A rope wheel, 15.4 mm across and 4 mm wide, needs a carrier in the barrel of a litter grabber; it turns on a 3 × 8 mm coiled spring pin. Taking the wheel's axis as origin, x rearward and y up, each barrel half offers a round-ended socket of 9.2 × 3.8 mm, long side along x, centred at (2.4, 7) and open from 4.4 to 7.6 mm off the mid-plane, while the barrel's roof is 10.3 mm up and the cheeks of a moving lever pass on both sides, 9.2 mm apart at their top and 8.8 mm at their foot. The 1 mm rope enters level from the front, 7 mm above the axis, leaves 70° downward to the rear at 98 N, and must stay on the wheel when slack; 200,000 carriers are needed yearly.

The two rope strands add up to 112 N, forward and down. That force passes only about 2 mm from the centre of the sockets, so it turns the block with little more than 0.2 N m. A lug of 9 × 3.6 mm on each side takes both: 56 N in shear is about 2 MPa, and the long shape stops the turning. The closed barrel holds the lugs, with no screws.

The body is 8.4 mm wide, which leaves at least 0.2 mm to each moving cheek. Its slot is open below for the wheel and in front for the rope. Behind and above, the roof follows the flanges at 0.4 mm, less than the rope's thickness, so a slack rope stays in the groove.

The pin grips in a 2.95 mm hole. The block is injection moulded in glass-filled nylon, parted through its middle, and one slide forms the whole slot.

The part in CadQuery (millimetres):

```python
"""Pulley block."""

import cadquery as cq

DRAFT = 1
PIN_DRAFT = 0.6
PLAY = 0.2
PIN_D = 3
PULLEY_R = 7.7
PULLEY_HALF = 2
PIN_GRIP = 0.05
BLOCK, BLOCK_R, BLOCK_HALF, KEEPER_GAP = [(-4, 0), (4, 0), (7.3, 6), (7.3, 8), (5.5, 9.8), (-4, 9.8)], 4, 4.2, 0.4
LUG_AT = (2.4, 7)
LUG = (9, 3.6)
LUG_Z = 7.4


def block_slot():
    """Room for the pulley. Its roof follows the flanges so closely that a slack rope can't leave the groove."""
    r = PULLEY_R + KEEPER_GAP
    outline = (
        cq.Workplane("XY")
        .moveTo(0, r)
        .lineTo(-r, r)
        .lineTo(-r, -r)
        .lineTo(r, -r)
        .lineTo(r, 0)
        .tangentArcPoint((0, r), relative=False)
        .close()
        .extrude(BLOCK_HALF, both=True)
    )
    return (
        cq.Workplane("ZX", origin=(0, -r, 0))
        .rect(2 * PULLEY_HALF + 3 * PLAY, 2 * r - PLAY)
        .extrude(2 * r + 1, taper=PIN_DRAFT)
        .intersect(outline)
    )


lug = (
    cq.Workplane("XY", origin=(*LUG_AT, BLOCK_HALF))
    .slot2D(*LUG)
    .extrude(LUG_Z - BLOCK_HALF, taper=DRAFT)
)

pin_hole = cq.Workplane("XY").circle((PIN_D - PIN_GRIP) / 2).extrude(BLOCK_HALF, both=True)

block = (
    cq.Workplane("XY")
    .moveTo(*BLOCK[0])
    .threePointArc((0, -BLOCK_R), BLOCK[1])
    .polyline(BLOCK[2:], includeCurrent=True)
    .close()
    .extrude(BLOCK_HALF, taper=DRAFT)
    .union(lug)
    .mirror("XY", union=True)
    .cut(block_slot())
    .cut(pin_hole)
)

result = block
```
